When a drone's plastic tank is lowered by hand, its column slides down past the straight edges of two frame plates, and a pair of these pieces keeps it off the metal. Take the plate edges as y = 0 and the lower plate's underside as z = 0: the plates fill z 0 to 3 and 57 to 60, the column's flat face passes at y 6 and can bulge by 1 mm, and the upper plate has an M3 thread 7 mm back from its edge. If the aircraft leans by 30°, the full tank of 21.4 kg presses 53 N on each piece; the surfaces are wet and gritty, and 8,000 are required a year.

Acetal slides on the tank's plastic even when wet, so I injection mould the guide from it. The face is 22 mm wide and 4 mm thick, which leaves 2 mm to the column, or 1 mm where it bulges. It runs from 53 mm below the lower plate to 7 mm above the upper one. Both ends are ramped, so the column can't catch on its way in or out.

Two ribs behind the face stiffen it. They are interrupted at the lower plate, and the 3.6 mm gap takes the 3 mm plate with 0.3 mm to spare on each side. A lug rests on the upper plate, which fixes the height, and needs only one M3 screw; its hole is drilled, because it lies across the mould's pull.

The weak section is the bare face at that gap. If all 53 N press near the lower end, 48 mm away, the stress is 43 MPa; acetal yields near 60.

CAD program (CadQuery, mm):

```python
"""Tank guide."""

from math import radians, tan
import cadquery as cq

ARM_Z = 290
SOCKET_H = 27
PLATE_T = 3
LOWER_TOP, UPPER_Z = ARM_Z - SOCKET_H, ARM_Z + SOCKET_H
LOWER_Z, UPPER_TOP = LOWER_TOP - PLATE_T, UPPER_Z + PLATE_T
SLIDE_Z = (207, 327)
SLIDE_W = 22
SLIDE_T = 4
SLIDE_SCREW_Y = -7


def block(w, h, depth, at, draft):
    """A rectangle on the XZ plane that narrows by its draft over its depth."""
    less = abs(depth) * tan(radians(draft))
    return (
        cq.Workplane("XZ", origin=(at[0], 0, at[1]))
        .rect(w, h)
        .workplane(offset=depth)
        .rect(w - 2 * less, h - 2 * less)
        .loft(ruled=True)
    )


def tank_guide_moulding():
    """y = 0 lies on the edges of both plates, and z = 260 is the lower plate's underside, the brief's z = 0; the column slides on the guide's face."""
    foot, top = SLIDE_Z
    guide = (
        cq.Workplane("YZ")
        .polyline([(0, foot), (1.5, foot), (SLIDE_T, foot + 5), (SLIDE_T, top - 9), (1, top), (0, top)])
        .close()
        .extrude(SLIDE_W, both=True)
        .intersect(block(SLIDE_W, top - foot, -SLIDE_T, at=(0, (foot + top) / 2), draft=2))
    )
    for x in (-7, 7):
        for z0, z1 in ((foot + 3, LOWER_Z - 0.3), (LOWER_TOP + 0.3, UPPER_Z - 0.3)):
            guide = guide.union(block(2.6, z1 - z0, 8, at=(x, (z0 + z1) / 2), draft=1))
    return guide.union(block(12, 3, 12, at=(0, UPPER_TOP + 1.5), draft=0.5))  # lug


slide_hole = (
    cq.Workplane("XY", origin=(0, SLIDE_SCREW_Y, UPPER_TOP + 4))
    .circle(3.4 / 2)
    .extrude(-5.5)
)

result = tank_guide_moulding().cut(slide_hole)
```
